On the shaft of a small servo motor sits the gear that starts a 5.2:1 reduction, turning at up to 15,400 rpm and passing 4.3 mN m when stalled. Measured from the motor's face, the plain 1.5 mm shaft ends at 4.4 mm, a fixed boss reaches 1.6 mm, and a roof at 4.7 mm closes a round space 4.3 mm across. The mating plastic wheel has 52 teeth of module 0.3 and 20° (profile shift −0.76, tip 15.92 mm, root 14.56 mm), lies between 1.9 and 2.9 mm, and runs at 9.3 mm centres; 100,000 are needed each year.

A ratio of 5.2 against 52 teeth means ten teeth. So few would be undercut at 20°, so the profile is shifted out by 0.4, which thickens the roots and brings the tips to 3.84 mm, still free in the 4.3 mm space.

Only 0.5 mm of metal is left between tooth root and bore, and the press fit alone carries the torque. A plastic ring that thin would creep and slip. Free-cutting brass holds its grip and turns quickly from bar. The bore is reamed to 1.485 mm, within 0.003 mm, for a light press on the shaft, and the teeth are hobbed.

The mesh needs just 1.0 mm of width, but the pinion is 2.4 mm long, to give the press fit more length. That fits between the motor's boss and the shaft's end. The upper tips have a 0.1 mm chamfer.

The model, in build123d:

```python
"""Motor pinion. Its underside is z = 0, which sits 1.75 mm above the motor's face; +z points to the shaft's end."""

import math
from collections import namedtuple
from build123d import *

Teeth = namedtuple("Teeth", "module count shift tip_d root_d")
PRESSURE_ANGLE = 20
MOTOR_PINION = Teeth(0.3, 10, 0.4, 3.84, 2.49)
PINION_L = 2.4
PINION_BORE = 1.485
PINION_CHAMFER = 0.1
TOOTH_LEAD_IN = 0.2  # only tip_chamfer's default; this pinion takes PINION_CHAMFER
UP = (Align.CENTER, Align.CENTER, Align.MIN)


def level(z):
    return Plane.XY.offset(z)


def polar(radius, angle):
    return radius * math.cos(angle), radius * math.sin(angle)


def gear_outline(teeth, z, first_tooth=0.0):
    """Involute spur teeth with full round roots, at height z; one tooth points at first_tooth degrees."""
    pressure, step = math.radians(PRESSURE_ANGLE), 2 * math.pi / teeth.count
    base_r, tip_r, root_r = teeth.module * teeth.count / 2 * math.cos(pressure), teeth.tip_d / 2, teeth.root_d / 2
    half_at_base = (math.pi / 2 + 2 * teeth.shift * math.tan(pressure)) / teeth.count + math.tan(pressure) - pressure

    def flank(roll):
        """Radius and half angle of the tooth, where the involute has unrolled so far."""
        return base_r * math.hypot(1, roll), half_at_base - roll + math.atan(roll)

    def root_under(roll):
        """The lowest radius of the arc that touches both flanks of a gap there."""
        slope = step / 2 - half_at_base + roll
        return base_r * (1 / math.cos(slope) - math.tan(slope) + roll)

    tip_roll = math.sqrt((tip_r / base_r) ** 2 - 1)
    foot_roll = min((tip_roll * k / 500 for k in range(500)), key=lambda roll: abs(root_under(roll) - root_r))
    spots = [flank(math.sqrt(foot_roll ** 2 + (tip_roll ** 2 - foot_roll ** 2) * (k / 5) ** 1.5)) for k in range(6)]
    rising, falling = [polar(r, -half) for r, half in spots], [polar(r, half) for r, half in reversed(spots)]
    foot_r, foot_half = spots[0]
    with BuildLine() as tooth:
        Spline(*rising)
        ThreePointArc(rising[-1], (tip_r, 0), falling[0])
        Spline(*falling)
        ThreePointArc(falling[-1], polar(root_r, step / 2), polar(foot_r, step - foot_half))
    with BuildSketch(level(z)) as outline:
        add(Face(Wire([edge.rotate(Axis.Z, first_tooth + k * 360 / teeth.count) for k in range(teeth.count) for edge in tooth.edges()])))
    return outline.sketch


def half_section(points, y=0.0):
    """A closed (radius, z) outline, to be revolved about the upright axis at y."""
    with BuildSketch(Plane.XZ.offset(-y)) as section:
        Polygon(*points, align=None)
    return section.sketch


def tip_chamfer(teeth, end, way, size=TOOTH_LEAD_IN):
    """Half section of what a lead-in takes off the tips at the end face, which looks up (way 1) or down (-1)."""
    tip = teeth.tip_d / 2
    return half_section([(tip + 0.1, end), (tip - size, end), (tip + 0.1, end - way * (size + 0.1))])


with BuildPart() as pinion:
    extrude(gear_outline(MOTOR_PINION, 0), PINION_L)
    revolve(tip_chamfer(MOTOR_PINION, PINION_L, 1, PINION_CHAMFER), mode=Mode.SUBTRACT)
    Cylinder(PINION_BORE / 2, PINION_L, align=UP, mode=Mode.SUBTRACT)

result = pinion.part
```
